A robotic mower feels obstacles because its outer shell can shift on the chassis. Four of these mounts carry the shell and bring it back.
- Chassis seat: a 10 mm hole in a 2.5 mm wall, with 16 mm of room across below it. From the wall's top face this room is 9 mm deep at the two front mounts, where the lower chassis later closes it, and 42 mm at the two rear ones, which stay open below.
- Shell seat: the same hole and wall, 42 mm higher, its lower edge coned to 12.4 mm; 17 mm of room across above it.
- The shell moves 10 mm fore and aft and 6 mm to the sides. All four mounts together should give about 7 N/mm.
- Each carries 5 N of shell, and 28 N upward if someone lifts the mower by one side of it.
- The chassis end is fitted first, with access from below. The shell is then pushed on by hand, all four at once.
- Frost to summer sun, shaded.
- 120,000 a year, four per mower.

A rubber column is spring, guide and fastener in one piece. Natural rubber of 65 Shore A returns well and stands many bends. With both ends held square, a 15 mm waist gives 12 × 4 × 2,490 / 42³ = 1.6 N/mm, near the 1.75 wanted. The ends flare to 18 mm flanges, which keep them square on their seats and move the bending away from the holes.

The foot is a taper that swells to 14 mm. It is pulled through the 10 mm hole from below, so it can be a strong barb. By itself, though, the taper would leave nothing to pull: it fills the hole 1.6 mm from its tip, still inside the 2.5 mm wall. So the foot ends in a tail 8 mm thick and 60 mm long, which also comes out below the deep rear seats, by 20 mm for the pliers. Once the foot is home the tail is cut off: flush with the foot at the front mounts, where only 0.5 mm is left under it, and at the mouth of the room at the rear ones.

The head can only be pushed, so it is gentler: a cone 11.6 mm at its barb, with a 5 mm hollow that lets it fold inward. The price is a ledge of only 0.8 mm a side against the 28 N lift, which has to be tested. The mould parts along the axis, and a pin forms the hollow.

CAD program (build123d, mm):

```python
"""Shell post. Its foot is pulled into the chassis from below; the shell is pushed over its head."""

import math
from build123d import *

POST_H, POST_WAIST, POST_NECK, POST_SEAT = 42, 15, 10, 2.5      # 65 Shore A: about 7 N a millimetre for all four
POST_HEAD, POST_BORE = (11.6, 7.5, 7), 5        # a hollow cone, which folds in under 25 N: barb, tip, height
POST_TAIL = (8, 60)                             # pulls the foot through its hole, and is then cut off: thickness, length


def tan(degrees):
    return math.tan(math.radians(degrees))


def outline(points, z, r=0.0, grow=0.0):
    """An anticlockwise polygon at height z with corners of radius r (or their own, as a third number), grown by an even margin."""
    corners, ends = [Vector(p[0], p[1], z) for p in points], []
    for k, p in enumerate(corners):
        a, b = (p - corners[k - 1]).normalized(), (corners[(k + 1) % len(corners)] - p).normalized()
        turn, radius = math.atan2(a.cross(b).Z, a.dot(b)), points[k][2] if len(points[k]) > 2 else r
        out = (a + b).normalized().cross(Vector(0, 0, 1))
        p += out * (grow / math.cos(turn / 2))
        radius = max(radius + math.copysign(1, turn) * grow, 0.3) if radius else 0
        leg, bulge = radius * math.tan(abs(turn) / 2), math.copysign(radius, turn) * (1 / math.cos(turn / 2) - 1)
        ends.append((p - a * leg, p - out * bulge, p + b * leg))
    edges = []
    for (start, middle, end), following in zip(ends, ends[1:] + ends[:1]):
        edges += [Edge.make_three_point_arc(start, middle, end)] if (start - end).length > 1e-6 else []
        edges.append(Edge.make_line(end, following[0]))
    return Wire(edges)


def pin(start, end, d, draft=0.0):
    """A round pin of diameter d at its start."""
    way = Vector(end) - Vector(start)
    plane = Plane(start, z_dir=way)
    return Solid.make_cone(d / 2, d / 2 - way.length * tan(draft), way.length, plane) if draft else Solid.make_cylinder(d / 2, way.length, plane)


def boss(x, y, z0, z1, d, draft=0.7):
    return pin((x, y, z0), (x, y, z1), d, draft)


def turned(profile):
    """A profile (r, z), or (r, z, corner radius), turned about Z."""
    return Solid.revolve(Plane.XZ * Face(outline(profile, 0)), 360, Axis.Z)


neck, top, (barb, tip, high) = POST_NECK / 2, POST_H + POST_SEAT, POST_HEAD
thick, long = POST_TAIL
with BuildPart() as post:
    add(turned([(0, -8.5 - long), (thick / 2, -8.5 - long), (thick / 2, -8.5), (7, -3.6), (7, -POST_SEAT), (neck, -POST_SEAT), (neck, 0), (9, 0), (9, 2.5), (8, 4, 2), (POST_WAIST / 2, POST_H / 2, 40),
                (8, POST_H - 4, 2), (9, POST_H - 2.5), (9, POST_H), (neck, POST_H), (neck, top), (barb / 2, top), (barb / 2, top + 1), (tip / 2, top + high), (0, top + high)]))
    add(boss(0, 0, top + high, POST_H - 1, POST_BORE, 2), mode=Mode.SUBTRACT)

result = post.part
```
